To calibrate a robot's base axis, the fitter drops an 8 mm pin from above, through the turning column, into an 8 mm reamed hole in the fixed base. He can't see that hole. Design the piece that leads the pin there.

Heights are from the floor. The base's face, with the hole, is at 333. The column's underside is a machined face at 481, with a 16 mm H7 hole going up through it to 545, on the same axis. That axis is 186 mm from the turning centre. A 6 mm plate under the column stays 13 mm away from it. The piece travels with the column, so it mustn't touch the base, and a moving stop sweeps everything inside a radius of 171.5 mm. No load except the pin; oily surroundings. 1,200 a year.

The pin has to cross 148 mm of open space and arrive on centre, so the guide is a tube that reaches down to 3 mm above the base. Its body is 22 mm across and 145 mm long. That keeps it 3.5 mm outside the stop's path.

Above the shoulder a spigot 30 mm long, 0.04 mm over 16 mm, presses into the column's hole. The shoulder bears on the machined face and sets the gap to the base.

Only the lowest 58 mm of the bore is reamed to 8 mm, since that is where the pin's position counts. Above it the bore is 10 mm, so the pin drops freely, and a short cone leads it into the reamed part. The bore is drilled from both ends and reamed from the lower one. Bright C45 bar, turned and blackened, suits the oily place.

The part in build123d (millimetres):

```python
"""Pin guide. z runs up its axis from its lower end, which stands 336 mm above the floor."""

import math
from typing import NamedTuple
from build123d import *

MAIN_PIN = 8


class Side(NamedTuple):
    """A flat face square to an axis: the way it looks, and its place on that axis. u and v are the other two coordinates, in the order x, y, z."""
    way: str
    level: float
    frame: Location = Location()

    def out(self, h):
        return self._replace(level=self.level + (h if self.way[0] == "+" else -h))

    def back(self):
        return self._replace(way="+-"[self.way[0] == "+"] + self.way[1])

    def point(self, u, v, h=0):
        place = [u, v]
        place.insert("XYZ".index(self.way[1]), self.out(h).level)
        return (self.frame * Pos(*place)).position

    def at(self, u=0, v=0, h=0):
        origin = self.point(u, v, h)
        return Location(Plane(origin, x_dir=self.point(u + 1, v, h) - origin, z_dir=self.point(u, v, h + 1) - origin))


def polar(r, angle, at=(0, 0)):
    return at[0] + r * math.cos(math.radians(angle)), at[1] + r * math.sin(math.radians(angle))


OUTPUT = {"A1": Side("-Z", 333), "A2": Side("-X", -142), "A3": Side("-X", -185), "A4": Side("-Y", 240), "A5": Side("-X", -86), "A6": Side("-Y", -148)}
PIN_GUIDE = (22, 3, 16, 30, 10, 58)  # it leads the pin down to the base: diameter, gap under it, spigot, its length, upper bore, reamed length
GUIDE_TIGHT = 0.04
DISC_SEAT = Side("-Z", 481)


def corners(points):
    """The outline of a polygon whose corners are (u, v) or (u, v, radius)."""
    if sum(a[0] * b[1] - b[0] * a[1] for a, b in zip(points, points[1:] + points[:1])) < 0:
        points = points[::-1]
    circles = []
    for before, corner, after in zip(points[-1:] + points[:-1], points, points[1:] + points[:1]):
        here = Vector(*corner[:2])
        a, b = (Vector(*before[:2]) - here).normalized(), (Vector(*after[:2]) - here).normalized()
        r = corner[2] if len(corner) > 2 else 0
        centre = here + (a + b) * (r / abs(a.cross(b).Z)) if r else here
        circles.append((centre.X, centre.Y, r if b.cross(a).Z > 0 else -r))
    return circles


def outline(circles, point, inset=0):
    """The wire that wraps the circles anticlockwise (a negative radius is a hollow), drawn by point(u, v); inset shrinks it all round."""
    circles = [(u, v, r - inset) for u, v, r in circles]
    on = lambda c, a: point(*polar(c[2], a, c))
    if len(circles) == 1:
        centre, start, quarter = point(*circles[0][:2]), on(circles[0], 0), on(circles[0], 90)
        return Wire.make_circle(circles[0][2], Plane(centre, x_dir=start - centre, z_dir=(start - centre).cross(quarter - centre)))
    pairs = list(zip(circles, circles[1:] + circles[:1]))
    normals = [math.degrees(math.atan2(b[1] - a[1], b[0] - a[0]) - math.acos(max(-1, min(1, round((a[2] - b[2]) / math.dist(a[:2], b[:2]), 12))))) for a, b in pairs]
    edges = []
    for k, (a, b) in enumerate(pairs):
        sweep = (normals[k] - normals[k - 1]) % 360 - 360 * (a[2] < 0)
        if a[2]:
            edges.append(Edge.make_three_point_arc(on(a, normals[k - 1]), on(a, normals[k - 1] + sweep / 2), on(a, normals[k])))
        if (on(a, normals[k]) - on(b, normals[k])).length > 1e-4:
            edges.append(Edge.make_line(on(a, normals[k]), on(b, normals[k])))
    return Wire(edges)


def turned(axis, profile, at=(0, 0), start=0, arc=360):
    point = lambda r, h: Side("+" + axis, h).point(*polar(r, start, at))
    return Solid.revolve(Face(outline(corners(profile), point)), arc, Axis(point(0, 0), point(0, 1) - point(0, 0)))


def pin_guide_profile():
    d, gap, spigot, length, upper, reamed = PIN_GUIDE
    shoulder, r = DISC_SEAT.level - OUTPUT["A1"].level - gap, (spigot + GUIDE_TIGHT) / 2
    cone = (upper - MAIN_PIN) / 2 * math.tan(math.radians(20))
    return [(MAIN_PIN / 2, 0), (d / 2 - 1, 0), (d / 2, 1), (d / 2, shoulder), (r, shoulder), (r, shoulder + length - 1), (r - 1, shoulder + length),
            (upper / 2, shoulder + length), (upper / 2, reamed + cone), (MAIN_PIN / 2, reamed)]


with BuildPart() as guide:
    add(turned("Z", pin_guide_profile()))

result = guide.part
```
